Each outgoing circuit of the 400 V board has a three-pole breaker rated 630 A. Design the copper link from the middle busbar to a breaker's middle pole, 160 a year.

Origin: the cabinet's foot and rear face. The middle busbar is centred at height 1685, is 100 high and has its front face 205 mm forward. The breaker's terminal faces the front, 548 mm forward, with its bolt at height 1262.5. Both joints take one M12 bolt, in the same upright plane.

The lower busbar, another phase, stands directly below the middle one: height 1450 to 1550, same front face. The links of the other two poles run 70 mm to the left and right and are 40 mm wide. The breaker's body reaches up to height 1237.5 and stands out past its terminals. The cabinet door's inner face is 618 mm forward.

Leave at least 20 mm of air between phases, and stay under 2.5 A/mm² at 630 A. Cooling is by natural air.

A link that dropped straight from the middle busbar would touch the lower one, which has its front face in the same plane. So this one goes forward first and down afterwards.

It is copper flat bar, 40 x 10 mm: 630 / 400 = 1.6 A/mm², and 630 / 265 = 2.4 A/mm² at a bolt hole. At that width the neighbouring poles, 70 mm away, keep 30 mm of air.

From its lap on the busbar the bar turns forward at height 1595. Its underside there is 40 mm above the lower busbar. It runs out to the terminal's plane and turns down to lie on the terminal's front, where the bolt can be reached from the door. It ends at 1242.5, which is 5 mm above the breaker's body, and its front is 60 mm behind the door.

Two right-angle bends of 12 mm inside radius make the shape from one length. After drilling two 13.5 mm holes, the bar is left bare.

CAD program (CadQuery, mm):

```python
"""Middle branch."""

import cadquery as cq

BUS_T = 10
BUS_Y = -200
BUS_Z = [1500, 1685, 1870]
BAR_HOLE = 13.5
MCCB_Z = 1100
MCCB_Y = -520
MCCB_H = 275
MCCB_PAD = 20
BRANCH_W, MCCB_BOLT, MCCB_FACE = 40, MCCB_H / 2 + 25, MCCB_PAD + 8
FAR = 8000
BEND_R = 12  # inside radius

z = BUS_Z[1]

lap, drop, bolt = BUS_Y - BUS_T, MCCB_Y - MCCB_FACE - BUS_T / 2, MCCB_Z + MCCB_BOLT
shelf = z - 90
half = BUS_T / 2

outline = [
    (lap + half, z + 30),
    (lap + half, shelf - half),
    (drop + half, shelf - half),
    (drop + half, bolt - 20),
    (drop - half, bolt - 20),
    (drop - half, shelf + half),
    (lap - half, shelf + half),
    (lap - half, z + 30),
]


def corner(y, z):
    return cq.selectors.NearestToPointSelector((0, y, z))


bar = (
    cq.Workplane("YZ")
    .polyline(outline)
    .close()
    .extrude(BRANCH_W / 2, both=True)
    .edges(corner(lap + half, shelf - half) + corner(drop - half, shelf + half))
    .fillet(BEND_R + BUS_T)
    .edges(corner(lap - half, shelf + half) + corner(drop + half, shelf - half))
    .fillet(BEND_R)
)

holes = (
    cq.Workplane("XZ")
    .pushPoints([(0, z), (0, bolt)])
    .circle(BAR_HOLE / 2)
    .extrude(FAR)
)

result = bar.cut(holes)
```
